- Carries the gripper's air valves and a signal socket in the back of a robot's forearm, and closes the opening there.
- Datum: centre of the opening.
- Casting: recess of 48.6 x 52.6 mm in x and y, window of 38 x 43 mm in it, four M2.5 threads on 41 x 45 mm.
- Behind the plate hangs a valve manifold with M5 ports at x = -10 and y = -16.5, -7.5, 2 and 11.5 mm. Only the fittings hold it; they are screwed in from outside, with studs 7 mm long.
- M12 socket at (10.2, 12.6), fixed by a nut from behind.
- Loads: pull on 4 mm tubes and one cable, and tightening of the fittings.
- Indoor air. 1,500 a year.

The fittings' studs set the thickness. They pass the plate and must still grip the manifold. At 3.04 mm, a 7 mm stud keeps 3.96 mm in the M5 thread, about five turns. The next gauge I could use, 4.76 mm, would leave fewer than three.

The piece is flat and every feature goes straight through, so it is laser cut from 5052-H32 sheet and needs no second operation but tumbling. The bare alloy stands indoor air.

At 48 x 52 mm it has 0.3 mm of play on each side in its recess, and 3.2 mm corner radii. The port holes are 5.5 mm, so four studs find their threads without strain; at the closest pitch of 9 mm that leaves 3.5 mm of metal between them. The socket's hole is 12.3 mm. Four 2.9 mm holes take the fixing screws.

The part in CadQuery (millimetres):

```python
"""Valve plate."""

import cadquery as cq

SHEET = 3.04
CLEAR = {2: 2.4, 2.5: 2.9, 3: 3.4, 4: 4.5, 5: 5.5, 6: 6.6, 10: 12}
PANEL_HOLE = 12.3

VALVE_PLATE = (48, 52)
VALVE_SCREWS = (41, 45)
VALVE_PORTS = [(-10, y) for y in (-16.5, -7.5, 2, 11.5)]  # on the valve plate; the first is plugged
SIGNAL_SOCKET = (10.2, 12.6)

plate = (
    cq.Workplane("XY")
    .rect(*VALVE_PLATE)
    .extrude(SHEET)
    .edges("|Z")
    .fillet(3.2)
)
holes = (
    cq.Workplane("XY")
    .rarray(*VALVE_SCREWS, 2, 2)
    .circle(CLEAR[2.5] / 2)
    .extrude(SHEET)
    .pushPoints(VALVE_PORTS)
    .circle(CLEAR[5] / 2)
    .extrude(SHEET)
    .pushPoints([SIGNAL_SOCKET])
    .circle(PANEL_HOLE / 2)
    .extrude(SHEET)
)

result = plate.cut(holes)
```
